A floor track for a travelling gantry stands on levelling feet, and each foot needs a bracket that joins it to the bed. The bed's side member is a steel tube, 40 mm wide, with a flat underside. The foot is an upright M20 stud whose axis lies 41 mm outside the tube's outer face; nuts 30 mm across flats grip the bracket from above and below. Take 5 kN vertically at the stud as the worst case, with the gantry braking and its load over this side. A plate on the moving carriage passes 80 mm outside the tube's face at the same height. The track stands indoors, in grinding dust. We need 960 a year, 48 for each machine.

The load is a short cantilever: 5 kN at 41 mm from the tube gives 205 N m at the tube's face. A flat plate 64 mm wide and 10 mm thick has W = 64 × 10² / 6 = 1,067 mm³, so the stress is 192 MPa. S235 yields at 235 MPa, so a plate of 8 mm would yield, at 300 MPa.

The lug is laser-cut and welded under the tube. It runs the full 40 mm to the tube's inner face, which gives long weld seams on both sides.

The 22 mm hole is the normal clearance for M20. The nose ends 26 mm beyond the stud's axis: that carries the whole nut and stays 13 mm clear of the passing plate. Its two outer corners are cut off by 14 mm.

CAD program (build123d, mm):

```python
"""Foot lug. The origin is on the stud's axis, at the lug's underside; the tube's outer face is at x = -41.

BED_X and FOOT_X count from the middle of the track.
"""

from build123d import *

CLEAR = {5: 5.5, 6: 6.6, 8: 9, 10: 11, 12: 13.5, 20: 22}  # ISO 273 clearance holes
BED_TUBE = (40, 200, 3)
BED_X = 120
BED_SIDE = BED_X + BED_TUBE[0] / 2
FOOT_X = 181
STUD_D = 20
LUG_W, LUG_T, LUG_NOSE = 64, 10, 26


def outline(points, radius=0):
    with BuildSketch() as shape:
        with BuildLine():
            Polyline(*points, close=True)
        make_face()
        if radius:
            fillet(shape.vertices(), radius)
    face = shape.sketch.face()
    return Sketch([face if face.normal_at().Z > 0 else -face])


def span(x0, x1, y0, y1, radius=0):
    return outline([(x0, y0), (x1, y0), (x1, y1), (x0, y1)], radius)


def holes(d, places):
    with Locations(*places):
        Hole(d / 2)


with BuildPart() as lug:
    extrude(span(BED_SIDE - BED_TUBE[0] - FOOT_X, LUG_NOSE, -LUG_W / 2, LUG_W / 2), amount=LUG_T)
    chamfer(lug.edges().filter_by(Axis.Z).group_by(Axis.X)[-1], 14)
    holes(CLEAR[STUD_D], [(0, 0)])

result = lug.part
```
